The spring arms of an attic ladder have two pivots each, and one design should do for both. That makes four a ladder, 4,000 a year.

At each pivot a link 6 thick, with a 10.4 hole, turns against a crank 5 thick, with an 8.2 hole. The pivot is fixed in the crank; the link must stay free, with about 0.5 of play on each face. The elbow swings through some 160 degrees at every opening.

The highest pull is at the elbow: 700 N across the pivot at the rated load, and 1,400 N when a climber treads on one side. Behind the crank there are 14 mm to the frame board, and the arm must swing past it without touching. The joint is never taken apart. It is greased once and lives in a dusty loft.

A joint that is never opened can be riveted, which costs less than a shoulder screw and nut and cannot work loose. The danger is that setting the rivet would pinch the link. A 10 mm shoulder prevents this: it stops on the crank and is 7 long, the link's 6 plus two plays of 0.5.

The 8 mm tail passes through the crank and is set to a button 12 across and 2 high. That leaves 12 mm to the frame board, so no countersink is needed in the crank. The head is 16 across, which covers the 10.4 hole well, with a low dome 3 high.

With the link against the head, its pull acts 4 from the crank. At the tail, 1,400 x 4 / 50 = 112 MPa in the one-sided case. Cold-heading steel C10C carries that and is soft enough to set. It is zinc plated.

The part in FreeCAD (millimetres):

```python
"""Arm rivet."""

import math

import FreeCAD as App
import Part
from FreeCAD import Vector

PLAY = 0.5
RIVET_HEAD_H = 3
RIVET_TAIL_H = 2
ARM_T = 5
LINK_T = 6
ARM_RIVET = dict(head=16, shoulder=10, tail=8, neck=LINK_T + 2 * PLAY)


def rivet(head, shoulder, tail, neck, end):
    """A shoulder rivet with its shoulder on z = 0 and its head on z = neck; end is the outline of its tail."""
    rim, crown = (head / 2, neck + RIVET_HEAD_H / 3), (0, neck + RIVET_HEAD_H)

    # The domed head is level at its crown
    rise = crown[1] - rim[1]
    dome_r = (rim[0] ** 2 + rise**2) / (2 * rise)
    half_angle = math.asin(rim[0] / dome_r) / 2
    dome_mid = (dome_r * math.sin(half_angle), crown[1] - dome_r * (1 - math.cos(half_angle)))

    dome = Part.Arc(*[Vector(x, 0, z) for x, z in (crown, dome_mid, rim)]).toShape()
    outline = [
        rim,
        (head / 2, neck),
        (shoulder / 2, neck),
        (shoulder / 2, 0),
        (tail / 2, 0),
        *end,
        (0, end[-1][1]),
        crown,
    ]
    sides = Part.makePolygon([Vector(x, 0, z) for x, z in outline])
    profile = Part.Face(Part.Wire([dome] + sides.Edges))
    return profile.revolve(Vector(0, 0, 0), Vector(0, 0, 1), 360)


r = ARM_RIVET["tail"] / 2

result = rivet(**ARM_RIVET, end=[(r, -ARM_T), (1.5 * r, -ARM_T), (1.5 * r, -ARM_T - RIVET_TAIL_H)])
Part.show(result)
```
